Two flat arms, each 7.5 mm thick, meet under a quadcopter's motor, and each is held by only two of the motor's four screws. A part is needed beneath them that ties the pair together. The screws are M3 x 14, evenly spaced on a 19 mm circle about the motor's axis. From below, each passes a 4.5 mm spacer 2 mm long, which bears on this part, then the part and the arms, and must still enter the motor by at least 2.5 mm. The motor lifts with up to 24 N, and rough landings try to spread the arms. Yearly need: 8,000.

The screw length leaves at most 2 mm for this piece. A 1.5 mm sheet of phenolic laminate keeps 3 mm of screw in the motor.

It is routed as a 19.6 mm square with 3 mm corners. The holes sit 13.4 mm apart, so 3.1 mm remains from each centre to the edge. A spacer needs 2.25 mm, so each one lands on the plate with its whole face.

All four holes are 3.2 mm and in one piece, so the plate ties the arms below while the motor's own foot ties them above. It is the same either way up and in any quarter turn, so it cannot be fitted wrongly.

CAD program (CadQuery, mm):

```python
"""Joint plate."""

import cadquery as cq

JOINT_PLATE_T, JOINT_PLATE_W, JOINT_PLATE_R = 1.5, 19.6, 3
M3_HOLE = 3.2
MOTOR_PCD = 19

result = (
    cq.Workplane("XY")
    .rect(JOINT_PLATE_W, JOINT_PLATE_W)
    .extrude(JOINT_PLATE_T)
    .edges("|Z")
    .fillet(JOINT_PLATE_R)
    .faces(">Z")
    .workplane(origin=(0, 0, JOINT_PLATE_T))
    .polarArray(MOTOR_PCD / 2, 45, 360, 4)
    .hole(M3_HOLE)
)
```
